This part hangs under a camera head's bearing housing. Positions are from the pan axis, with x to the right and y to the rear.

- Housing: 46 mm in diameter, M3 threads on a 39 mm circle at 45°. The part must keep a 32 mm bearing from dropping out and let a 23 mm gear hub through.
- Stepper motor on top, at y = 45 mm: 35 mm square, 22 mm spigot, M3 threads on a 26 mm square.
- Home sensor, M5 thread, at x = 29 mm.
- End stop: a plastic dog under the part pivots on an M6 shoulder screw at x = 48 mm. A 6 mm post on it, 16 mm further out, must be stopped after 21.6° each way.

The drive gives 0.45 N m at most. It is sheltered but humid. 40 a year.

Everything this part holds lies in one plane, so it is a flat laser-cut plate. Aluminium 5052, 3 mm thick, is stiff enough for a small motor and takes an M5 thread for the home sensor, which a nut then locks.

The central hole is 29 mm: 3 mm smaller than the bearing, so it holds the outer ring, and 6 mm larger than the gear's hub.

The end stop costs only two holes, one of them for the dog's pivot. The dog's post stands in an 18 mm round window, which lets it move 6 mm from the middle. At 16 mm radius that is 2 × asin(3/16) = 21.6° each way.

The outline is a rounded rectangle of 74 × 91 mm round housing and motor, with a tongue 28 mm wide that runs out to x = 78 mm and leaves 5 mm of metal round the window. The M3 screw holes are 3.4 mm. The plate is tumbled.

The part in OpenSCAD (millimetres):

```openscad
// Pan motor plate. Carries the motor, the home sensor and the stop's dog, and keeps the lower bearing in.

$fn = 96;

sides = [1, -1];
clear_m3 = 3.4;
pan_body_d = 46;
pan_bore = 29;
pan_plate_r = 19.5;
pan_plate_t = 3;
gear_module = 1;
gear_teeth = 72;
pinion_teeth = 18;
pan_centres = gear_module * (gear_teeth + pinion_teeth) / 2;
stepper_screws = 26;
stepper_spigot = 22;
home_r = 29;
dog_x = 48;
dog_tail = 16;
dog_window = 18;

function ring(radius, count, start = 0) =
    [for (k = [0 : count - 1]) let (a = start + 360 * k / count) radius * [cos(a), sin(a)]];

function square_points(size) =
    [for (s = sides, k = sides) [s * size / 2, k * size / 2]];

module holes(points, d) {
    for (p = points)
        translate(p)
            circle(d = d);
}

module rounded_rectangle(width, height, r) {
    offset(r = r)
        square([width - 2 * r, height - 2 * r], center = true);
}

linear_extrude(height = pan_plate_t)
    difference() {
        union() {
            translate([0, pan_centres / 2 - 3])
                rounded_rectangle(2 * home_r + 16, pan_centres + pan_body_d, 8);
            hull()
                holes([[home_r, 0], [dog_x + dog_tail, 0]], dog_window + 10);
        }
        holes([[dog_x, 0]], 6.2);
        holes([[dog_x + dog_tail, 0]], dog_window);
        holes([[0, 0]], pan_bore);
        holes(ring(pan_plate_r, 4, 45), clear_m3);
        translate([0, pan_centres]) {
            holes([[0, 0]], stepper_spigot + 0.2);
            holes(square_points(stepper_screws), clear_m3);
        }
        holes([[home_r, 0]], 5);
    }
```
